Between an android's neck and right shoulder there's a gap in the armour, and this plate closes it.

It sits on a level shelf of the back armour. The shelf has two pilot holes for 2.9 mm tapping screws, 10 mm deep and 14 mm apart in a line across the body; the datum is midway between them. A 2 mm tab of the soft neck skin lies flush in the shelf under the inner hole, and this part has to hold it down. The neck's surface is 22 mm inward of the datum. The breastplate's top edge runs 15 mm below it, at the front. The shoulder's bracket turns under the plate: from 19 mm outward of the datum it sweeps a radius of 40 mm, round an axis across the body that lies 34 mm forward of the datum and 39 mm below it.

Stay within 40 mm outward, 80 mm forward, 30 mm back and 30 mm up. Flat facets, please, with a vent slot near the front. It sees only handling; 30 a year.

With no load and 30 a year, this is printed PA12, painted. A faceted hull with a 3 mm wall, open below, gives the look and enough stiffness.

The rear part lies flat on the shelf. Round each screw a 9 mm boss leaves 4 mm of nylon under the head, and a 6.2 mm counterbore sinks the head from above. A 2.9 × 13 screw then reaches 9 mm down; the inner one passes through the neck skin's tab and traps it.

From the shelf the plate reaches 74 mm forward, 28 back and 35 outward, and it rises 27 mm. Its inner edge stays about 4 mm off the neck, so the soft skin isn't pinched. The front lower edge drops to about 9 mm below the shelf, which leaves some 6 mm to the breastplate. Behind that the edge arches up to 4 mm above the shelf, and clears the shoulder's bracket by about 3 mm. A sunk field on top is 1.2 mm deep, and the vent is a slot 4 mm wide.

CAD program (CadQuery, mm):

```python
"""Collar right, built as the left one and mirrored.

The origin is on the floor under the android. The brief's datum lies at (-73, 34, 1459); -x is outward, -y forward and z up.
"""

import cadquery as cq

WALL = 3
GROOVE_DEPTH = 1.2
CLEAR = 3.4  # clearance holes
SPOTFACE = 6.2
COLLAR_SCREWS, COLLAR_SEAT = [(66, 34), (80, 34)], 1459
COLLAR_FIELD = [(68, -19), (98, -15), (72, 14)]  # sunk, from the top


def hull_planes(points):
    """A point and the outward normal of each side of the convex body round the points."""
    points = [cq.Vector(*p) for p in points]
    planes = {}
    for i, a in enumerate(points):
        for j, b in enumerate(points[:i]):
            for c in points[:j]:
                normal = (b - a).cross(c - a).normalized()
                for n in (normal, normal * -1):
                    if all((p - a).dot(n) < 1e-6 for p in points):
                        planes[tuple(round(v, 6) for v in n.toTuple())] = (a, n)
    return list(planes.values())


def faceted(points, wall=0, open_toward=()):
    """The convex body round the points; with a wall, the room inside it."""
    body = cq.Workplane("XY", origin=(80, 10, 1460)).box(400, 400, 400)
    for point, normal in hull_planes(points):
        depth = -1 if any(normal.dot(d) > 0.98 for d in open_toward) else wall
        side = cq.Plane(origin=(point - normal * depth).toTuple(), normal=normal.toTuple())
        body = body.cut(cq.Workplane(side).box(1000, 1000, 1000, centered=(True, True, False)))
    return body


def make_collar_left():
    hull = [(57, -40, 1452), (106, -32, 1456), (62, -12, 1476), (108, -8, 1474), (55, 26, 1486), (104, 22, 1478), (58, 62, 1466), (100, 52, 1462), (57, -40, 1440), (106, -32, 1440), (58, 62, 1440), (100, 52, 1440), (109, 0, 1440), (54, 20, 1440)]
    bosses = cq.Workplane("XY", origin=(0, 0, COLLAR_SEAT)).pushPoints(COLLAR_SCREWS).circle(9 / 2).extrude(44)
    room = faceted(hull, WALL, (cq.Vector(0, 0, -1),)).cut(bosses)
    underside = (
        cq.Workplane("YZ", origin=(40, 0, 0))
        .polyline([(-60, 1447), (-30, 1451), (-14, 1463), (18, 1463), (26, COLLAR_SEAT), (80, COLLAR_SEAT), (80, 1430), (-60, 1430)])
        .close()
        .extrude(80)
    )
    field = (
        cq.Workplane("XY", origin=(0, 0, 1464))
        .polyline(COLLAR_FIELD)
        .close()
        .extrude(36)
        .edges("|Z")
        .fillet(2)
        .cut(faceted(hull, GROOVE_DEPTH))
    )
    vent = (
        cq.Workplane("XY")
        .box(30, 4, 20)
        .rotate((0, 0, 0), (0, 0, 1), 12)
        .rotate((0, 0, 0), (1, 0, 0), 36)
        .translate((82, -24, 1465))
    )
    # Clearance holes under the screws' heads, counterbored through what stands above them.
    return (
        faceted(hull)
        .cut(room)
        .cut(underside)
        .cut(field)
        .copyWorkplane(cq.Workplane("XY", origin=(0, 0, COLLAR_SEAT + 44)))
        .pushPoints(COLLAR_SCREWS)
        .cboreHole(CLEAR, SPOTFACE, 40, 44)
        .cut(vent)
    )


left = make_collar_left()

result = left.mirror("YZ")
```
